- Two split clamps guide a corrugated conduit up a robot's arm. This is the removable half of each; the fixed half is there already.
- Datum: the flat joint between the halves, which contains the conduit's axis.
- The conduit is 84 across. It must be held sideways, yet stay free to creep along and turn as the arm moves.
- The fixed half is 41.5 long along the conduit, is hollowed to half of an 85 bore, and has an M6 thread, 12 deep, 63 to either side of the axis.
- Load: 10 kg of conduit shaken at 3 g, about 300 N, away from the joint.
- A fitter opens the clamp to change the conduit, with the arm in place.
- Weld spatter and dust.
- 2,400 a year.

Guided but not gripped means a bore slightly over the conduit: 85 for 84. The cap is half of that ring with an ear on each side. Two M6 screws pass through the ears from outside, so the fitter reaches both without touching the fixed half.

At 2,400 a year the shape suits a gravity die in A356. The cap stands on its joint face, and everything narrows away from it: the ring's ends by 2° and the ears by 3°. It leaves the die without a side core. Only the two 6.6 holes are drilled, and the cap is then powder-coated.

The ring is 112 outside, so its wall is 13.5 in the middle and thins to 8.5 at the bevelled ends. The ears are 12 thick and 22 wide. Each screw sees only 150 N, which is little for either screw or casting.

Both ends of the bore have a radius of 3. A plain bore would end in sharp edges, just where die and core meet and leave flash, and the creeping conduit would chafe on them. The 8.5 wall has room for the radius, and the core forms it, so the flash falls 3 outside the bore. The fixed half's designer is asked for the same radius; until that half has it, the conduit can still chafe there.

CAD program (CadQuery, mm):

```python
"""Clamp cap."""

import cadquery as cq

CLEARANCE = 6.6  # ISO 273
CONDUIT_D = 84  # corrugated conduit of nominal bore 70
D, BORE, WIDTH, EARS = 112, CONDUIT_D + 1, 42, 126
HOLDER_EAR, HOLDER_EAR_WIDTH = 12, 22
BORE_ROUND = 3  # on both ends of a clamp's bore, where the conduit creeps; it keeps the die's flash off the conduit

r, half = D / 2, WIDTH / 2

# Half a ring about X, standing on its joint face
profile = (
    cq.Sketch()
    .polygon([(-half, 0), (-half, r - 5), (8 - half, r), (half - 8, r), (half, r - 5), (half, 0), (-half, 0)])
    .vertices(">Y")
    .fillet(6)
)
ring = cq.Workplane("XY").placeSketch(profile).revolve(360, (0, 0, 0), (1, 0, 0))
envelope = cq.Workplane("XY").rect(WIDTH - 0.5, 2 * D).extrude(D, taper=2)

ear_outline = cq.Sketch().rect(HOLDER_EAR_WIDTH, EARS + 16).vertices().fillet(7)
ears = cq.Workplane("XY").placeSketch(ear_outline).extrude(HOLDER_EAR, taper=3)

bore = cq.Workplane("XY").cylinder(WIDTH, BORE / 2).rotate((0, 0, 0), (0, 1, 0), 90)
bore_rims = cq.selectors.BoxSelector(
    (-half - 1, -BORE / 2 - 3, -1), (half + 1, BORE / 2 + 3, BORE / 2 + 3), boundingbox=True
)

screw_holes = (
    cq.Workplane("XY")
    .pushPoints([(0, -EARS / 2), (0, EARS / 2)])
    .circle(CLEARANCE / 2)
    .extrude(HOLDER_EAR)
)

result = (
    ring.intersect(envelope)
    .union(ears)
    .cut(bore)
    .edges(bore_rims)
    .edges("not |X")
    .fillet(BORE_ROUND)
    .cut(screw_holes)
)
```
